This is the top surface of the drone's detachable left wing panel, 120 a year. Datum: leading edge at the panel's root, u forward, v outboard.

The skin's inner face lies on a four-digit aerofoil, 11% thick with 3% camber at 40% of the chord. The chord is 300 at v = 0 and 218 at v = 1,025, where the leading edge is 22 further back. The lower skin meets it at the leading and trailing edges.

Ribs support it at v = 0, 190, 375, 560, 735 and 900. Stringers run spanwise under it at 12, 24, 36 and 66% of the chord, and as far as v = 640 also at 46 and 56%.

An aileron fills the trailing edge from v = 395 outward. Its hinge line is 48 ahead of the trailing edge, and fixed skin must stop 4.5 ahead of the hinge.

A tube spar takes most of the bending, but at 3 g we estimate 4.2 MPa of compression in this skin. Parked in full sun.

Buckling sets the wall. Between stringers at the root a bay is 0.12 × 300 = 36 mm wide. For PC-ABS with a modulus of 2.3 GPa, a flat 0.9 mm strip that wide buckles at about 3.6 × 2,300 × (0.9 / 36)² = 5.2 MPa, against 4.2 carried. With the curve and the stringers' grip on its edges I estimate 6.6 MPa; a load test has to confirm it.

I vacuum-form the sheet, because one shallow open tool gives the whole 1,025 mm surface, and 120 a year would not repay an injection tool. White paint keeps it cooler in the sun.

All 0.9 mm lies outside the aerofoil line, so ribs and stringers can be cut to the true section. The edges stop 0.09 mm short of the chord plane, half a bond line for each skin.

The router opens the aileron bay, about 52 mm deep from the trailing edge and running out at the tip end, with 3.5 mm corners. There are no other holes in this side.

The part in CadQuery (millimetres):

```python
"""Left upper skin."""

import math
import cadquery as cq

RIM = 0.09  # half of the bond line between two formed halves
SKIN = 0.9  # wall of wings and tail
THICK = 0.11  # of the chord
ROWS = ((0, 0, 300), (1025, -22, 218))  # v, leading edge, chord
CAMBER = 0.03
HORN = 665
NOTCH = (-270, 364)
DROOP = 4.8
FLAP = 48
COVE = 4.5
SKIN_CORNER = 3.5
FAR = 4000


def foil_point(row, t):
    """The NACA four-digit section that the skins lie on; t is the root of the fraction of the chord, negative below."""
    (v, lead, chord), s = row, t * t
    half = 5 * THICK * (0.2969 * abs(t) - 0.126 * s - 0.3516 * s ** 2 + 0.2843 * s ** 3 - 0.1036 * s ** 4)
    mean = CAMBER * (1 - ((s - 0.4) / (0.4 if s < 0.4 else 0.6)) ** 2)
    return cq.Vector(lead - s * chord, v, (mean + math.copysign(1, t) * half) * chord)


def foil_line(row, grow):
    """The upper line from the nose to the trailing edge, standing grow outside the section."""
    def at(t):
        run = (foil_point(row, t + 1e-4) - foil_point(row, t - 1e-4)).normalized()
        normal = cq.Vector(run.z, 0, -run.x) if t else cq.Vector(1, 0, 0)
        return foil_point(row, t) + normal * grow
    step = 1 / 14
    ends = [cq.Vector(0, 0, abs((at(step / 20) - at(0)).z) * 20), (at(14 * step) - at(13.95 * step)) * 20]
    return cq.Edge.makeSpline([at(k * step) for k in range(15)], tangents=ends, parameters=list(range(15)), scale=False)


def ring(row):
    """Closed section of the skin at one row."""
    outer, inner = foil_line(row, SKIN), foil_line(row, 0)
    edge = cq.Vector(outer.endPoint().x, row[0], 0)
    return cq.Wire.assembleEdges([
        outer,
        cq.Edge.makeLine(outer.endPoint(), edge),
        cq.Edge.makeLine(edge, inner.endPoint()),
        inner,
        cq.Edge.makeLine(inner.startPoint(), outer.startPoint()),
    ])


# On the hinge line at the horn, its shadow on the chord plane
root, tip = [cq.Vector(lead - chord, v, 0) for v, lead, chord in ROWS]
along = (tip - root).normalized()
hinge = cq.Plane(
    origin=root + (tip - root) * (HORN / ROWS[1][0]),
    xDir=cq.Vector(along.y, -along.x, 0),
    normal=(0, 0, 1),
)

# What the router cuts from the skin
x0, x1 = -FLAP - 20, COVE
y0, y1 = NOTCH[0], NOTCH[1] + 30
notch = (
    cq.Workplane(hinge)
    .center(FLAP * math.cos(math.radians(DROOP)) + (x0 + x1) / 2, (y0 + y1) / 2)
    .box(x1 - x0, y1 - y0, 80)
    .edges("|Z")
    .fillet(SKIN_CORNER)
)

sheet = cq.Workplane(obj=cq.Solid.makeLoft([ring(row) for row in ROWS], True))
result = sheet.cut(cq.Workplane("XY").box(FAR, FAR, 2 * RIM)).cut(notch)
```
